Needed: 20,000 motor pinions a year for a micro servo, to drive the first gear of its train at 5.4:1.

Measure heights from the motor's front face. The motor's nose ends at 0.8 mm and its 0.7 mm shaft at 2.8. From 1.05 to 2.65 the shaft has a straight knurl, 0.75 mm over the crests. The first gear stands 4.9 mm away. It is moulded nylon with 54 teeth, module 0.15, 20° pressure angle, profile shift -0.03 and tip radius 4.25. Its teeth are thinned by 0.0225 mm for backlash, and lie between 1.25 and 1.95 mm. Another wheel on that gear's axis, 4.22 mm in radius, turns above 3.45 mm.

The motor gives 1 mN m stalled and runs at up to 17,500 rpm. The gears are greased, and the servo works at -10 to 50 °C. The nylon wheel swells in moist air, so leave backlash for it.

The ratio makes it 10 teeth. The wheel's tips come so close to the axis that the tooth root is at 0.60 mm radius, and over a 0.7 mm bore that leaves 0.25 mm of wall. A plastic pinion would creep or split there when pressed on a knurl, so I use brass. It is cut from drawn pinion wire, then faced, drilled and parted on a lathe, so no teeth need cutting.

A profile shift of 0.75 fills out the small teeth, and the tip radius is 0.97 mm. The tooth force is only 1 mN m / 0.77 mm = 1.3 N. The teeth are thinned by 0.0225 mm, as the wheel's are. Together that gives 0.045 mm of backlash, which leaves the nylon room to swell.

The length is 1.8 mm, from 1.05 to 2.85. That covers the whole knurl for grip and stays 0.6 mm below the wheel above. A 0.08 mm chamfer at the bore starts it on the shaft.

The model, in FreeCAD:

```python
"""Pinion. z = 0 is its end toward the motor, 1.05 mm above the motor's front face."""

from math import acos, cos, pi, radians, sin, tan
import FreeCAD as App
import Part
from FreeCAD import Vector

MESHES = [(0.15, 10, 54), (0.2, 10, 41), (0.25, 9, 31), (0.3, 9, 24)]  # module, pinion, wheel, from the motor on
MOTOR_X, PIN_X, OUTPUT_X = -5.1, -0.2, 5
CENTRES = [PIN_X - MOTOR_X] + 3 * [OUTPUT_X - PIN_X]
PRESSURE_ANGLE, TIP_CLEARANCE = 20, 0.05
BACKLASHES = [0.045, 0.03, 0.02, 0.015]  # of each mesh before the nylon swells, half taken from each gear's teeth; the first is this pinion's
PINION_SHIFTS = [0.75, 0.5, 0.8, 0.6]
TIP_RADII = [(0.97, 4.25), (1.28, 4.35), (1.51, 4.22), (1.78, 4.03)]  # pinion, wheel
MOTOR_SHAFT_D = 0.7
PINION_L = 1.8
PINION_LEAD_IN = 0.08


def polar(radius, angle):
    return Vector(radius * cos(angle), radius * sin(angle), 0)


def spline(points):
    curve = Part.BSplineCurve()
    curve.interpolate(points)
    return curve.toShape()


def involute(angle):
    return tan(angle) - angle


def gear_outline(module, teeth, shift, backlash, tip_r, root_r):
    """Involute teeth with round roots; one tooth points along +x."""
    pressure = radians(PRESSURE_ANGLE)
    base_r, foot_r = module * teeth / 2 * cos(pressure), root_r + 0.25 * module
    half = (pi / 2 + 2 * shift * tan(pressure) - backlash / 2 / module) / teeth + involute(pressure)

    def flank(radius):
        return half - involute(acos(min(base_r / radius, 1)))

    radii = [foot_r + (tip_r - foot_r) * k / 6 for k in range(7)]
    step, edges = 2 * pi / teeth, []
    for middle in (k * step for k in range(teeth)):
        rising = [polar(r, middle - flank(r)) for r in radii]
        falling = [polar(r, middle + flank(r)) for r in reversed(radii)]
        edges += [spline(rising),
                  Part.Arc(rising[-1], polar(tip_r, middle), falling[0]).toShape(),
                  spline(falling),
                  Part.Arc(falling[-1], polar(root_r, middle + step / 2), polar(foot_r, middle + step - flank(foot_r))).toShape()]
    return Part.Face(Part.Wire(edges))


def pinion_outline(mesh):
    module, teeth, _ = MESHES[mesh]
    tip_r, mate_r = TIP_RADII[mesh]
    return gear_outline(module, teeth, PINION_SHIFTS[mesh], BACKLASHES[mesh], tip_r, CENTRES[mesh] - mate_r - TIP_CLEARANCE)


pinion = pinion_outline(0).extrude(Vector(0, 0, PINION_L))
pinion = pinion.cut(Part.makeCylinder(MOTOR_SHAFT_D / 2, PINION_L))
bore_rim = [e for e in pinion.Edges
            if isinstance(e.Curve, Part.Circle)
            and abs(e.Curve.Radius - MOTOR_SHAFT_D / 2) < 1e-4
            and abs(e.CenterOfMass.z) < 1e-4]
pinion = pinion.makeChamfer(PINION_LEAD_IN, bore_rim)

result = pinion
Part.show(result)
```
